Upper housing of a benchtop centrifuge, 4,000 a year; mains inside, wiped with ethanol. Millimetres from rotor axis and bench, y rearward.

- Base: rounded square 267 x 260, R85, at z 41.5; lip 2.5 high, 1.4 inside it; posts end at (±110, ±72, 80) for 3.5 tapping screws; inlet tongue 57 wide, to z 48, at y 136.
- Lid: 246 across, shut at z 158.5. Its 5 pin lies at y 128, z 165, between ears 60.8 apart, with two springs and two O-rings. At 95° its heels must stop at y 120.5, z 153.6.
- Bowl: 214 across, edge at z 155; gasket foot at z 151.
- Lock: 2.9 screws upward at (30.3, -113.3, 129) and (84.8, -107.2, 58.6), pushed upward with 216 N; 2 thick striker enters at (50, -104.7).
- Panel, centre z 86: overlay 125 x 62.5, display opening 71.5 x 24.5, five keys 21 apart.

Warm air leaves at the back.

One moulding joins the square base to the round lid: a shell that runs from the rounded square at z 41.5 to a 246 mm rim at z 156. Flame-rated ABS suits the mains inside, and 2.5 mm walls keep it light.

Inside the rim a deck at z 151 carries the gasket's foot. Its 216 mm opening leaves 1 mm round the bowl.

A hollow ridge at the back ends in a knuckle 60 mm wide, which fits between the lid's ears. Two pockets hold the springs and two 7.4 mm seats the O-rings. The shelf beside it is set back so that the lid's heels land on it at 95°.

The striker's slot narrows from 4 to 2.9 mm through a sloped lead-in, which guides the 2 mm blade to the lock.

Ten slots of 36 x 2.2 mm let the air out. The panel sits on a raised pad with its screws countersunk under the overlay. Slides form panel, air slots and hinge bore.

The part in FreeCAD (millimetres):

```python
"""Housing."""

import FreeCAD as App
import Part
from FreeCAD import Vector
from math import atan2, cos, degrees, radians, sin, tan

WALL = 2.5
CASE_W, CASE_D, CASE_CORNER, SEAM_Z = 267, 260, 85, 41.5
RIM_R, RIM_W, RIM_Z, DECK_Z = 123, 3, 156, 151
LAP_W, LAP_H = 1.2, 2.5
POST_GRID, POST_Z = (220, 144), 80
OUTLET, OUTLET_X, OUTLET_Z, OUTLET_PITCH, OUTLETS = (36, 2.2), 69, 118, 6, 5  # air from the base's vents rises round the bowl and leaves at the back
SPINE_W, SPINE_Y, SPINE_WALL, SPINE_DRAFT = 63, 136, 2, 0.7  # hollow ridge from inlet to hinge
TONGUE_W = 57
TONGUE_Z = 48
PILOT_29 = 2.3
PILOT_35 = 2.8
LID_Z = 158.5
LID_STOP = 95
HINGE_Y = 128
HINGE_Z = 165
PIN_D = 5
TAB_W, TAB_Z, HEEL = 100, 171.7, 12
COIL_WIRE = 1.4
COIL_R = 3.5
DRAG_SEAT_D = 7.4
DRAG_X = 28.2
POCKET_W = 22.2
POCKET_X = 12.4
OVERLAY = (125, 62.5, 14)
PANEL_Z = 86
BORDER = 2.2
PAD_H = 1.2
WING_ANGLE, WING_START, WING_R = 22, 14, 150  # the face is flat in the middle and rolls back on both sides
WINDOW_Y = 9.5
LCD_OPENING = (71.5, 24.5, 1)
PANEL_DRAFT = 5
KEY_PITCH = 21
KEY_Y = -15.5
KEYS = [((i - 2) * KEY_PITCH, KEY_Y) for i in range(5)]
PANEL_SCREWS = [(-KEY_PITCH, -26), (KEY_PITCH, -26), (0, 27)]
SEAT_DEPTH = 4.4
BOWL_R = 107
STRIKER_X = 50
STRIKER_Y = -104.7
LOCK_T = 1.5
CATCH_Z = 8
EAR = (-21.5, 129)
EAR_REACH = 7.3
SHELF_REACH = 25.2
SOLENOID_AXIS = 13.1
PLUNGER_X = -6
PLUNGER_Y = 44
PLUNGER_EYE = 31.3
STROKE = 5
SOLENOID_X = PLUNGER_X + STROKE + PLUNGER_EYE
X_AXIS, Z_AXIS = Vector(1, 0, 0), Vector(0, 0, 1)
WALL_LEAN = atan2(CASE_D / 2 - RIM_R, RIM_Z - SEAM_Z)
PANEL = App.Placement(
    Vector(0, -CASE_D / 2 + (PANEL_Z - SEAM_Z) * tan(WALL_LEAN) - PAD_H, PANEL_Z),
    App.Rotation(X_AXIS, 90 - degrees(WALL_LEAN)),
)
HINGE = Vector(0, HINGE_Y, HINGE_Z)
LOCK = App.Placement(
    Vector(STRIKER_X, STRIKER_Y, 0),
    App.Rotation(Z_AXIS, degrees(atan2(STRIKER_X, -STRIKER_Y))) * App.Rotation(X_AXIS, 90),
) * App.Placement(Vector(0, 0, -CATCH_Z), App.Rotation())
SHELF = App.Placement(Vector(SOLENOID_X, PLUNGER_Y + SOLENOID_AXIS, 0), App.Rotation(Z_AXIS, 180))


def grid(dx, dy):
    return [(i * dx / 2, j * dy / 2) for i in (-1, 1) for j in (-1, 1)]


POSTS = grid(*POST_GRID)
LOCK_BOSSES = [
    tuple(LOCK.multVec(Vector(*EAR, EAR_REACH))),
    tuple((LOCK * SHELF).multVec(Vector(0, -LOCK_T, SHELF_REACH))),
]


def polygon(points):
    return Part.Face(Part.makePolygon([*points, points[0]]))


def slab(z0, z1):
    """All that lies between two heights."""
    return Part.makeBox(400, 400, z1 - z0, Vector(-200, -200, z0))


def spun(*section):
    """A body of revolution about z through (r, z) corners."""
    return polygon([Vector(r, 0, z) for r, z in section]).revolve(Vector(), Z_AXIS, 360)


def pegs(places, z, d, height, draft=1):
    """Bosses or cored holes, d across at z, that widen by their draft up or down from there."""
    end = d / 2 + abs(height) * tan(radians(draft))
    return [Part.makeCone(d / 2, end, abs(height), Vector(x, y, z), Vector(0, 0, height)) for x, y, *_ in places]


def block(width, y0, y1, z0, z1, draft=1, x=0):
    """A box that narrows by its draft from z0 toward z1."""
    a, b, height = width / 2, (y1 - y0) / 2, abs(z1 - z0)
    inset = height * tan(radians(draft))
    box = Part.makeWedge(-a, 0, -b, -b + inset, -a + inset, a, height, b, b - inset, a - inset)
    box.Placement = App.Placement(Vector(x, (y0 + y1) / 2, z0), App.Rotation(X_AXIS, 90 if z1 > z0 else -90))
    return box


def rounded(width, height, corner, z, y=0):
    """A rounded rectangle, edge by edge from the right side."""
    a, b = width / 2 - corner, height / 2 - corner
    centres = ((a, b), (-a, b), (-a, -b), (a, -b))
    arcs = [Part.makeCircle(corner, Vector(cx, y + cy, z), Z_AXIS, 90 * i, 90 * i + 90) for i, (cx, cy) in enumerate(centres)]
    edges = []
    for i, arc in enumerate(arcs):
        edges += [Part.makeLine(arcs[i - 1].Vertexes[-1].Point, arc.Vertexes[0].Point), arc]
    return Part.Wire(edges)


def square(inset, z):
    """The case's rounded square, edge by edge from the right side."""
    return rounded(CASE_W - 2 * inset, CASE_D - 2 * inset, CASE_CORNER - inset, z)


def shell(inset):
    """The housing's body, from the rounded square at the seam to the round rim."""
    a, b = [180 * (size - 2 * CASE_CORNER) / square(0, SEAM_Z).Length for size in (CASE_D, CASE_W)]
    spans = ((-a, a), (a, 90 - b), (90 - b, 90 + b), (90 + b, 180 - a))
    centre = Vector(0, 0, RIM_Z)
    rim = Part.Wire([Part.makeCircle(RIM_R - inset, centre, Z_AXIS, half + start, half + end) for half in (0, 180) for start, end in spans])
    return Part.makeLoft([square(inset, SEAM_Z), rim], True, True)


def behind_panel():
    """All that lies behind the panel's face."""

    def wing(angle):
        return Vector(WING_START + WING_R * cos(radians(angle)), -80, -WING_R + WING_R * sin(radians(angle)))

    arc = Part.Arc(wing(90), wing(70), wing(55)).toShape()
    rest = Part.makePolygon([wing(55), Vector(wing(55).x, -80, -40), Vector(-30, -80, -40), Vector(-30, -80, 0), wing(90)])
    body = Part.Face(Part.Wire([arc, *rest.Edges])).extrude(Vector(0, 160, 0))
    body = body.rotated(Vector(), Z_AXIS, WING_ANGLE)
    half = body.common(Part.makeBox(75, 72, 60, Vector(0, -36, -30)))
    return half.fuse(half.mirror(Vector(), X_AXIS)).removeSplitter()


def panel_pad():
    width, height, corner = OVERLAY
    wires = []
    for z, grow in ((1, BORDER), (-17, BORDER + 18 * tan(radians(2)))):
        wires.append(rounded(width + 2 * grow, height + 2 * grow, corner + grow, z))
    pad = Part.makeLoft(wires, True, True).common(behind_panel())
    return pad.transformed(PANEL.toMatrix())


def panel_openings():
    width, height, corner = LCD_OPENING
    wires = []
    for z, grow in ((-7, 0), (1, 8 * tan(radians(PANEL_DRAFT)))):
        wires.append(rounded(width + 2 * grow, height + 2 * grow, corner + grow, z, WINDOW_Y))
    openings = [Part.makeLoft(wires, True, True)]
    openings += pegs(KEYS, -7, 9.5, 8, PANEL_DRAFT)
    for x, y in PANEL_SCREWS:  # countersunk under the overlay
        screw = spun((0, 1), (4.4, 1), (1.85, -1.55), (1.55, -5), (0, -5))
        openings.append(screw.translated(Vector(x, y, 0)))
    return [opening.transformed(PANEL.toMatrix()) for opening in openings]


def hinge_shelf(inset):
    """The shelf under the lid's ears; their heels stop on its back."""
    heel = HINGE + App.Rotation(X_AXIS, -LID_STOP).multVec(Vector(0, HEEL, LID_Z - HINGE_Z))
    back = [(heel.y - inset + (heel.z - z) * tan(radians(1)), z) for z in (70, RIM_Z)]
    profile = polygon([Vector(-TAB_W, y, z) for y, z in ((90, 70), *back, (90, RIM_Z))])
    shelf = profile.extrude(Vector(2 * TAB_W, 0, 0))
    return shelf.common(block(TAB_W - 2 * inset, 80, 140, RIM_Z, 60, -1))


def spine(inset, top):
    return block(SPINE_W - 2 * inset, 100, SPINE_Y - inset, SEAM_Z, top, SPINE_DRAFT)


def shelf_hollows():
    rim = pegs([(0, 0)], DECK_Z - 4, 2 * RIM_R - 3, 8)
    rooms = ((hinge_shelf(SPINE_WALL).cut(rim), 42), (spine(SPINE_WALL, RIM_Z).cut(rim), 35.3))
    return [room.common(block(20, 100, SPINE_Y, DECK_Z - 4, RIM_Z - WALL, x=side * x)) for room, x in rooms for side in (-1, 1)]


def housing_room():
    """The housing's inside with its bosses and seats."""
    room = shell(WALL).multiFuse([hinge_shelf(SPINE_WALL), spine(SPINE_WALL, RIM_Z)])
    room = room.common(slab(0, DECK_Z - WALL))
    lap = shell(LAP_W).common(slab(0, SEAM_Z + LAP_H + 0.3))
    room = room.multiFuse([lap, *shelf_hollows()]).removeSplitter()
    for (x, y, z), d in [((*post, POST_Z), 7.5) for post in POSTS] + [(boss, 6) for boss in LOCK_BOSSES]:
        rib = block(3, 0, 12, z + 0.5, z + 40, -0.6)
        rib = rib.rotated(Vector(), Z_AXIS, degrees(atan2(-x, y))).translated(Vector(x, y, 0))
        room = room.cut(pegs([(x, y)], z, d, 45, 0.6)).cut(rib)
    for x, y in PANEL_SCREWS:
        section = ((-5, -3), (-4, -SEAT_DEPTH), (4, -SEAT_DEPTH), (32, -3.1))
        seat = polygon([Vector(x - 4, y + dy, dz) for dy, dz in section]).extrude(Vector(8, 0, 0))
        room = room.cut(seat.transformed(PANEL.toMatrix()))
    return room


def outlet(x):
    """A slot through the back that widens by its draft from y = 90 to 130."""
    length, width = OUTLET
    low, high = OUTLET_Z - (length - width) / 2, OUTLET_Z + (length - width) / 2
    wires = []
    for y, r in ((90, width / 2), (130, width / 2 + 40 * tan(radians(0.7)))):
        a, b, c, d = Vector(x + r, y, high), Vector(x - r, y, high), Vector(x - r, y, low), Vector(x + r, y, low)
        wires.append(Part.Wire([
            Part.Arc(a, Vector(x, y, high + r), b).toShape(),
            Part.makeLine(b, c),
            Part.Arc(c, Vector(x, y, low - r), d).toShape(),
            Part.makeLine(d, a),
        ]))
    return Part.makeLoft(wires, True, True)


def spring_pocket(x):
    reach = COIL_R + COIL_WIRE / 2
    return block(POCKET_W, HINGE_Y - reach - 0.2, HINGE_Y + reach, DECK_Z, TAB_Z, -1, x)


housing = shell(0)
housing = housing.makeFillet(1.5, [e for e in housing.Edges if e.CenterOfMass.z > RIM_Z - 0.01])
ridge = block(SPINE_W, 2 * HINGE_Y - SPINE_Y, SPINE_Y, SEAM_Z, HINGE_Z, SPINE_DRAFT)
narrowing = (HINGE_Z - SEAM_Z) * tan(radians(SPINE_DRAFT))
half_w = SPINE_W / 2 - narrowing
top = Part.makePlane(2 * half_w, SPINE_Y - HINGE_Y - narrowing, Vector(-half_w, HINGE_Y, HINGE_Z))
knuckle = top.revolve(HINGE, X_AXIS, 180)
housing = housing.multiFuse([panel_pad(), hinge_shelf(0), spine(0, RIM_Z)]).removeSplitter()
housing = housing.multiFuse([ridge, knuckle]).removeSplitter()

housing = housing.cut(housing_room())
housing = housing.cut(pegs([(0, 0)], DECK_Z, 2 * (RIM_R - RIM_W) - 0.4, 6, 2))
housing = housing.cut(pegs([(0, 0)], DECK_Z - 3, 2 * BOWL_R + 2, 4))
housing = housing.cut(panel_openings())
housing = housing.cut([outlet(side * OUTLET_X + (i - (OUTLETS - 1) / 2) * OUTLET_PITCH) for side in (-1, 1) for i in range(OUTLETS)])
for width, rear, z, draft in ((4, 4.1, RIM_Z + 1, -1), (4, 4.1, DECK_Z - 1.5, 30), (2.9, 3.4, DECK_Z - 3, 1)):  # the slot that guides the striker, and its lead-in
    housing = housing.cut(block(width, STRIKER_Y - 5.4, STRIKER_Y + rear, DECK_Z, z, draft, STRIKER_X))
for x in (-POCKET_X, POCKET_X):  # pockets of the hinge springs
    housing = housing.cut(spring_pocket(x))
    housing = housing.cut(block(POCKET_W, 115, 140, DECK_Z, TAB_Z, -1, x).common(slab(HINGE_Z + 1, 200)))
housing = housing.cut(Part.makeCylinder(PIN_D / 2 + 0.12, TONGUE_W, Vector(-TONGUE_W / 2, HINGE_Y, HINGE_Z), X_AXIS))
for side in (-1, 1):
    housing = housing.cut(Part.makeCylinder(DRAG_SEAT_D / 2, 4, Vector(side * DRAG_X, HINGE_Y, HINGE_Z), Vector(side, 0, 0)))
housing = housing.cut(block(TONGUE_W + 0.6, 130, 140, SEAM_Z, TONGUE_Z + 0.3))
housing = housing.cut(pegs(POSTS, POST_Z, PILOT_35, 25, -0.5))
for boss in LOCK_BOSSES:
    housing = housing.cut(pegs([boss], boss[2], PILOT_29, 14, -0.5))

result = housing.removeSplitter()
Part.show(result)
```
